In a toy's battery bay this piece joins the plus end of one AA cell to the minus end of the next, 14.5 mm beside it, and carries up to 2.5 A; 100,000 are needed a year, for both end walls of the bay. Measured down from the underside of the bay's roof, the cells' axes are at 7.4 mm and the door leaves room to 11.8 mm, while over each cell two hooked ribs on the wall form a guide 9.4 mm wide and 0.55 mm deep that ends at 9.2 mm, and a slot of 3.8 by 1 mm leads up through the 1.8 mm roof. A coil spring of 4.4 mm inside diameter is soldered on at the minus cell and presses with 5 N, and at the plus cell a pip at least 1 mm high must make contact, though a flat cell end, stopped by the ribs 1.6 mm from the wall, must not.

I stamp it from 0.3 mm steel strip and nickel-plate it, so that it solders well and resists corrosion. Two legs, 9 mm wide, slide up the guides, and a tang on each goes through the roof and is bent over by 60 degrees, so no screw is needed. The tangs rise 4.0 mm above the roof's underside, measured flat (LINK_TANG). At 4.5 mm, one tang at the rear wall wouldn't fit: its tip would run 0.1 mm into a boss for the main board's screw, which is 4.8 mm across and stands on the roof, 5 mm in from the wall and 1.75 mm to the side of the tang's middle. At 4.0 mm they clear the boss by 0.3 mm and still reach 1.4 mm past the slot.

The ribs stand in the space between the legs, so the bridge that joins them runs below, 2 mm high and 0.3 mm clear of the rib ends. At 2.5 A its 5.5 mm length loses only about 3.5 mV.

Each leg has a pressed button that rises 0.7 mm. Its top is 1.0 mm from the wall: a pip reaches it, but a flat end stops 0.6 mm short. The button's 4.4 mm base also centres the spring. Since both legs are alike, either can take the spring, and one piece serves both walls. The leading corners are chamfered to find the guides.

The model, in CadQuery:

```python
"""Contact link."""

import math
import cadquery as cq

BAY_ROOF = 2.8
ROOF = 1.8
CELL_PITCH = 14.5
CELL_Z = -4.6
STRIP, LEG_WIDTH, CONTACT_BOTTOM, BRIDGE = 0.3, 9, -8.7, 2  # the contacts
BUTTON, BUTTON_RISE = 3, 0.7
TANG_WIDTH, TANG_SLOT, TANG_BEND, LINK_TANG = 3.4, (3.8, 1), 60, 4.0  # a link's tang, once bent, clears a screw boss by 0.3
LINK_LEGS = (-CELL_PITCH / 2, CELL_PITCH / 2)


def flipped(points, x=1, y=1):
    return [(x * p[0], y * p[1]) for p in points]


BEND = math.radians(TANG_BEND)
TANG_ROOT = ROOF - STRIP * math.tan(BEND / 2) - (TANG_SLOT[1] - STRIP) / math.tan(BEND)
TANG_ARC = BEND * 1.5 * STRIP
BUTTON_Y = CELL_Z - BAY_ROOF


def contact_outline(legs, tang):
    """A contact's flat part. It hangs from the bay's roof at y = 0; each leg has a tang, and its leading corners are chamfered."""
    bottom, side, edge = CONTACT_BOTTOM - BAY_ROOF, LEG_WIDTH / 2, TANG_WIDTH / 2
    flank = [(side, -0.8), (side - 0.8, 0), (edge, 0), (edge, tang)]
    leg = [(side, bottom + BRIDGE), *flank, *flipped(flank[::-1], x=-1), (-side, bottom + BRIDGE)]
    points = [(x + dx, y) for x in legs[::-1] for dx, y in leg]
    return [(points[0][0], bottom), *points[1:-1], (points[-1][0], bottom)]


plate = cq.Workplane("XY").polyline(contact_outline(LINK_LEGS, TANG_ROOT)).close().extrude(STRIP)

# A button rises from each leg: it is the plus contact, or centres the spring.
button = cq.Solid.makeCone(BUTTON / 2 + BUTTON_RISE, BUTTON / 2, BUTTON_RISE)
buttons = (
    cq.Workplane("XY")
    .pushPoints([(x, BUTTON_Y) for x in LINK_LEGS])
    .eachpoint(lambda loc: button.moved(loc))
)
plate = plate.union(buttons.translate((0, 0, STRIP))).cut(buttons)

# The bend at the root of each tang
bends = (
    cq.Workplane("XZ", origin=(0, TANG_ROOT, 0))
    .pushPoints([(x, STRIP / 2) for x in LINK_LEGS])
    .rect(TANG_WIDTH, STRIP)
    .revolve(TANG_BEND, (0, 2 * STRIP), (1, 2 * STRIP))
)
plate = plate.union(bends)

# The straight end of each tang, with chamfered corners
edge, reach = TANG_WIDTH / 2, LINK_TANG - TANG_ROOT - TANG_ARC
tang_plane = cq.Plane(
    origin=(0, TANG_ROOT + 2 * STRIP * math.sin(BEND), 2 * STRIP * (1 - math.cos(BEND))),
    xDir=(1, 0, 0),
    normal=(0, -math.sin(BEND), math.cos(BEND)),
)
flank = [(edge, 0), (edge, reach - 0.8), (edge - 0.8, reach)]
tang = cq.Workplane(tang_plane).polyline(flank + flipped(flank[::-1], x=-1)).close().extrude(STRIP)
for x in LINK_LEGS:
    plate = plate.union(tang.translate((x, 0, 0)))

result = plate
```
